At the top, a truck's plastic hood ends in a free edge that would sag and rattle. Two supports below it, 600 a year in all, are to carry it through foam pads.

Datum is the front face of the steel bulkhead and the underside of the hood's rear edge. That edge is 38 mm ahead of the bulkhead. Going forward, the underside falls away: 75 mm ahead of the bulkhead it is 6.5 mm lower. The pad is 50 mm wide, 40 mm long and 12 mm thick, centred 27 mm ahead of the bulkhead, and should be squeezed to between 7 and 9 mm under the edge.

An electronics plate on the bulkhead ends 34 mm below the datum edge. The bulkhead may be tapped. Allow for 200 N from a hand on the hood, all on one support. The hood is fitted from the front.

An angle on the bulkhead does this: a level shelf for the pad and a short upright to screw on. I fold it from 3 mm S235, laser-cut and zinc plated, 50 mm wide like the pad.

The shelf's top is 7.4 mm below the hood's edge, which squeezes the pad as asked. It runs 75 mm forward of the bulkhead. There the falling hood is only 0.9 mm above it, so it can go no farther.

A hand's 200 N squeezes the foam further, and after 0.9 mm the hood sits on the shelf's front edge. There the load acts 73.5 mm from the middle of the upright's thickness and makes 14.7 N m. On a section 50 mm wide and 3 mm thick that is 196 MPa, still inside the 235 MPa of S235, but by a factor of only 1.2.

The upright hangs down, so it is out of the hood's way. It is 25 mm high and ends 2 mm above the electronics plate. Two M6 screws, 28 mm apart and 17 mm below the shelf's top, hold it from the front.

The model, in CadQuery:

```python
"""Hood ledge. y runs back from the truck's bumper and z up from the floor: the bulkhead's front face is at y = 353, the underside of the hood's rear edge at z = 1214.4."""

import cadquery as cq

BOTH = (-1, 1)
CLEAR = {3: 3.4, 4: 4.5, 5: 5.5, 6: 6.6, 8: 9, 10: 11, 12: 13.5, 14: 15}


def paired(*points):
    return [(s * x, y) for x, y in points for s in BOTH]


BULKHEAD_T = 20
LEDGE_T, LEDGE_W, LEDGE_FRONT, LEDGE_TOP, LEDGE_FOOT, LEDGE_HOLES = 3, 50, 278, 1207, 1182, paired((14, 1190))  # carry the hood's top edge
MAST_FRONT = 373
BULKHEAD_Y = MAST_FRONT - BULKHEAD_T

t = LEDGE_T
part = (
    cq.Workplane("YZ")
    .polyline([
        (LEDGE_FRONT, LEDGE_TOP),
        (BULKHEAD_Y, LEDGE_TOP),
        (BULKHEAD_Y, LEDGE_FOOT),
        (BULKHEAD_Y - t, LEDGE_FOOT),
        (BULKHEAD_Y - t, LEDGE_TOP - t),
        (LEDGE_FRONT, LEDGE_TOP - t),
    ])
    .close()
    .extrude(LEDGE_W / 2, both=True)
)
part = part.edges(">Y and >Z").fillet(2 * t)
part = part.edges(cq.selectors.NearestToPointSelector((0, BULKHEAD_Y - t, LEDGE_TOP - t))).fillet(t)

holes = (
    cq.Workplane("XZ", origin=(0, BULKHEAD_Y, 0))
    .pushPoints(LEDGE_HOLES)
    .circle(CLEAR[6] / 2)
    .extrude(t)
)

result = part.cut(holes)
```
